A robot's lithium pack travels in a box that must contain a fault's flames. The box has a tray, a strap over the top and both ends, and two sides. This is the closed side, without an opening for leads.

- Datum: the middle of the pack's underside, which is also the tray's upper face.
- The pack is 160 long, 100 wide and 128 mm high, and weighs 3.4 kg.
- The strap is 101 mm wide. Its ends' outer faces are 83 mm from the middle, and its top face is 132 mm up.
- The tray has 4.5 mm holes for M4 screws 62 mm each way along the pack and 62.8 mm out from its middle.
- The whole box passes through an opening that reaches 86 mm out from the middle on this side.
- Sideways load on a 1:12 cross slope: 3 N.
- Indoors, near the floor, where mops splash.
- Needed: 3,000 a year.

Fire decides this piece, since a 3 N load would let almost anything serve. I use 2 mm mild steel, which does not burn or melt in a pack fire, laser cut, bent once and zinc plated against splashes.

The wall is 166 mm long and 132 mm high, so it ends flush with the strap's outer faces and top and leaves no open corner above the bend. At the tray, steel alone would: the bend's outer radius is 4 mm, and under it a three-cornered hole about 4 mm wide and 4 mm high would let flame out beside the strap at each end. So I fill each end with a bead of intumescent fire sealant under the bend, 4 mm thick and 10 mm long, laid before the foot is screwed down. It is a grade that bears splashes once cured, and it swells in a fire. Whoever takes the side off lays fresh beads. The wall's inner face stands 50.8 mm from the middle. That is 0.8 mm off the pack and 0.3 mm off the strap's edge: enough to assemble, with only a narrow slit for flame.

One foot, bent outward, takes both screws. It reaches 70.8 mm from the middle and so passes the 86 mm opening with the box. An inward foot would have to lie under the pack and would lift it off the tray.

The model, in CadQuery:

```python
"""Battery side. Drawn on the left, and turned round for the right. Fire sealant fills both ends of the hollow under its bend."""

import cadquery as cq

SHEET_T = 2
BEND_R = {2: 2, 3: 3, 4: 5}  # inner bend radius by thickness
BATTERY, PAD_T = (160, 100, 128), 2
PACK_SIDE_Y = 50.8
PACK_FOOT = 22
SIDES = (1, -1)
CLEAR = {3: 3.4, 4: 4.5, 5: 5.5, 6: 6.6}  # clearance holes

PACK_SIDE_SCREWS = [(side * 62, PACK_SIDE_Y + 12) for side in SIDES]

width = BATTERY[0] + 2 + 2 * SHEET_T
height = BATTERY[2] + PAD_T + SHEET_T
foot_y = PACK_SIDE_Y + PACK_FOOT - SHEET_T
inner_y = PACK_SIDE_Y + SHEET_T

side = (
    cq.Workplane("YZ")
    .polyline([
        (PACK_SIDE_Y, 0),
        (foot_y, 0),
        (foot_y, SHEET_T),
        (inner_y, SHEET_T),
        (inner_y, height),
        (PACK_SIDE_Y, height),
    ])
    .close()
    .extrude(width / 2, both=True)
)

# The bend
side = side.edges("|X").edges(cq.selectors.NearestToPointSelector((0, inner_y, SHEET_T))).fillet(BEND_R[SHEET_T])
side = side.edges("|X").edges("<Y and <Z").fillet(BEND_R[SHEET_T] + SHEET_T)

# Screw holes through the foot
side = side.cut(
    cq.Workplane("XY")
    .workplane(offset=-SHEET_T)
    .pushPoints(PACK_SIDE_SCREWS)
    .circle(CLEAR[4] / 2)
    .extrude(3 * SHEET_T)
)

result = side
```
